The keypad of a spectrophotometer needs a printed front that students press and wipe with water or 70 % ethanol, and no spill may pass at the keys. It is bonded into a shallow recess, 150.8 x 102.8 mm with 3.4 mm corners. From the recess's centre, four switch buttons stand at x = -54, -18, 18 and 54, y = -38 mm, in oval openings 20.8 x 15.1 mm. Their tops are 0.45 mm above the recess's floor, and they travel 0.3 mm at 1.6 N. A display shows through an opening 62 x 33.6 mm at y = 13, and four 3 mm lamps stand at x = -41.5, y = 6.5 to 32.6 in steps of 8.7. A clear pane already seals display and lamps. Key effort must stay below 10 N. Make 3,000 a year.

Separate keys would leave gaps for liquid, so one closed foil covers all four switches and each is pressed through it. PET bears ethanol and can be formed hot. I take stock foil of 0.254 mm, thin enough to give under a finger.

Each key is an oval 22 x 16 mm embossed 0.5 mm high. Its underside then lies 0.05 mm above the button: the switch isn't held down, and a press needs only 0.35 mm. The raised edge can also be felt. Its foot lies just outside the opening, where the floor supports the foil.

Display and lamps have their own pane, so the foil is simply open there, 60 x 31 mm and 3.2 mm round, and hides the edges of the larger openings behind. The outline is 150 x 102 mm, with 0.4 mm to spare all round. The keys are embossed first, then the outline and openings are trimmed.

The model, in CadQuery:

```python
"""Overlay. One foil, open at the display and the lamps; each key is pressed through it onto its switch.

The recess's centre lies at x = 0, y = 65 here, and its floor at z = 0.
"""

import cadquery as cq

OVERLAY, OVERLAY_W, OVERLAY_H, OVERLAY_T = (0, 65), 150, 102, 0.254  # stock foil of 0.010 inch; each key lies just over its switch
LCD, VIEW_W, VIEW_H = (0, 78), 60, 31
KEYS, KEY_A, KEY_B, KEY_RISE, KEY_FLANK = [(36 * (i - 1.5), 27) for i in range(4)], 11, 8, 0.5, 0.6
MODE_LAMPS, LAMP_HOLE = [(-41.5, 71.5 + 8.7 * i) for i in range(4)], 3.2


def key_pillows(z):
    """The four embossed keys, standing on z."""
    pillow = (
        cq.Workplane("XY", origin=(0, 0, z))
        .ellipse(KEY_A, KEY_B)
        .workplane(offset=KEY_RISE)
        .ellipse(KEY_A - KEY_FLANK, KEY_B - KEY_FLANK)
        .loft()
        .val()
    )
    return cq.Workplane("XY").pushPoints(KEYS).eachpoint(lambda loc: pillow.moved(loc))


window = (
    cq.Workplane("XY")
    .box(VIEW_W, VIEW_H, OVERLAY_T, centered=(True, True, False))
    .edges("|Z")
    .fillet(1)
    .translate((*LCD, 0))
)
lamps = cq.Workplane("XY").pushPoints(MODE_LAMPS).circle(LAMP_HOLE / 2).extrude(OVERLAY_T)

overlay = (
    cq.Workplane("XY")
    .box(OVERLAY_W, OVERLAY_H, OVERLAY_T, centered=(True, True, False))
    .edges("|Z")
    .fillet(3)
    .translate((*OVERLAY, 0))
    .cut(window)
    .cut(lamps)
    .union(key_pillows(OVERLAY_T))
    .cut(key_pillows(0))
)

result = overlay
```
